- Carries a navigation laser above a driverless truck, and a sensor arm in front.
- Datum: the pole's foot. It stands on a 10 mm steel flange with a 60 mm hole; the laser's 8 mm steel plate, with a 30 mm hole, lies at 680 mm.
- The arm is clamped round the pole, its axis at 526 mm. It weighs 6.2 kg, with its centre 315 mm ahead of the pole's axis.
- Taking the arm off for service must not upset the laser: its tilt may change by no more than 0.2 mrad.
- Three leads, 4 to 6 mm thick, come up inside. Two of them leave forward into the arm; their plugs are up to 15 mm across.
- Indoors, with jolts from floor joints. 300 a year.

Stiffness decides here, not strength. The arm's weight bends the pole with 6.2 kg × 9.81 × 0.315 m = 19.2 N m. A round tube of 88.9 × 3.2 mm tilts by 0.06 mrad under that. A 48.3 × 3.2 mm tube would tilt by 0.41 mrad and miss the limit.

The arm is clamped on, and 88.9 mm is a standard pipe size for which U-bolts are sold. Mild steel is enough, since stiffness doesn't depend on the grade, and it welds to flange and plate without trouble.

The tube is sawn square to 680 mm. Its only other feature is a 24 mm hole in the front wall at 526 mm, the arm's height. That passes the plugs with a grommet round the edge. The back wall stays whole. The inside, 82.5 mm wide, leaves the leads plenty of room.

The model, in CadQuery:

```python
"""Pole."""

import cadquery as cq

BRIDGE_Z = (1445, 1546)
BRIDGE_TOP_T = 10
POLE_D = 88.9
POLE_WALL = 3.2
POLE_TOP = 2246
FLANGE_Z = BRIDGE_Z[1] + BRIDGE_TOP_T
POLE_Z = FLANGE_Z + 10
BOOM_Z = 2092
LEAD_HOLE_D = 24

lead_hole = (
    cq.Workplane("XZ", origin=(0, 0, BOOM_Z - POLE_Z))
    .circle(LEAD_HOLE_D / 2)
    .extrude(POLE_D)
)

result = (
    cq.Workplane("XY")
    .circle(POLE_D / 2)
    .circle(POLE_D / 2 - POLE_WALL)
    .extrude(POLE_TOP - POLE_Z)
    .cut(lead_hole)  # way for the arm's leads
)
```
